When a pool cleaner leans back against a wall, two small rollers keep its tail from scraping. Design the bracket that carries one of them; 60,000 are needed a year.

- It stands on a flat panel 2.5 mm thick. Datum: the panel's outer face, level with the roller's axis.
- The roller is 22 mm across and 16 mm wide. It turns on a 4 mm steel pin, 24 mm long, 17 mm behind the face.
- A boss behind the panel takes one 4.2 mm screw, 10 mm above the axis.
- The panel also has a 4.2 mm hole 7 mm below the axis.
- Apart from the roller, nothing may reach more than 26 mm behind the face.
- Load: 50 N on the roller, if the machine is set down on its tail full of water.
- Pool water and sun.

With only one screw the bracket could turn, so a 4 mm peg on its back enters the panel's second hole and keeps it square.

The rest is a fork. A foot 3 mm thick and 28 mm high carries two cheeks, 16.8 mm apart at the foot, which leaves the roller 0.4 mm a side. They end 5.5 mm round the pin, 22.5 mm behind the panel, so the roller always touches first.

Each cheek is about 3 mm thick at the pin and carries 25 N, so the pin presses with 25 / (4 x 3) = 2 MPa. ASA bears that easily and stands the sun. The pin's holes are 0.08 mm tight; the pin stays put and the roller turns on it. The cheeks taper 1° so that the moulding releases, and a side pin forms both holes.

The part in CadQuery (millimetres):

```python
"""Roller bracket. Z points rearward from the tail panel, Y up; the origin is level with the roller."""

import cadquery as cq

DRAFT = 1
SKIN = 2.5  # wall of the covers
BODY_SCREW = dict(d=4.2, long=16, pilot=3.3, clear=4.6, boss=9)
PRESS = 0.08
TAIL = [(-45, 243), (-58, 224), (-62, 207), (-62, 95)]
ROLLER_AT = (-79, 192)
ROLLER_W = 16
ROLLER_PIN_D = 4
BRACKET_SPAN, BRACKET_T, BRACKET_PEG_Z = (180, 208), 3, 185
TAIL_SCREW_Z = (112, 202)


out, (low, high), gap = TAIL[-1][0] - ROLLER_AT[0], (z - ROLLER_AT[1] for z in BRACKET_SPAN), ROLLER_W / 2 + 0.4

profile = [
    (low, 0),
    (high, 0),
    (high - 0.2, BRACKET_T),
    (4.5, out + 3.2),
    (-4.8, out + 2.6),
    (low + 0.2, BRACKET_T),
]
sides = cq.Workplane("XY").rect(2 * (gap + 3.6), 60).extrude(out + 6, taper=DRAFT)
slot = cq.Workplane("XY").workplane(offset=BRACKET_T).rect(2 * gap, 60).extrude(out + 4, taper=-DRAFT)
locating_peg = cq.Workplane("XY").center(0, BRACKET_PEG_Z - ROLLER_AT[1]).circle(4 / 2).extrude(-SKIN)
screw_hole = (
    cq.Workplane("XY", origin=(0, TAIL_SCREW_Z[1] - ROLLER_AT[1], -1))
    .circle(BODY_SCREW["clear"] / 2)
    .extrude(BRACKET_T + 2)
)
pin_hole = cq.Workplane("YZ").center(0, out).circle((ROLLER_PIN_D - PRESS) / 2).extrude(15, both=True)

bracket = (
    cq.Workplane("YZ")
    .polyline(profile)
    .close()
    .extrude(gap + 4, both=True)
    .union(cq.Workplane("YZ").center(0, out).circle(5.5).extrude(gap + 4, both=True))
    .intersect(sides)
    .cut(slot)
    .union(locating_peg)  # clocks it in the tail panel
    .cut(screw_hole)
    .cut(pin_hole)
)

result = bracket
```
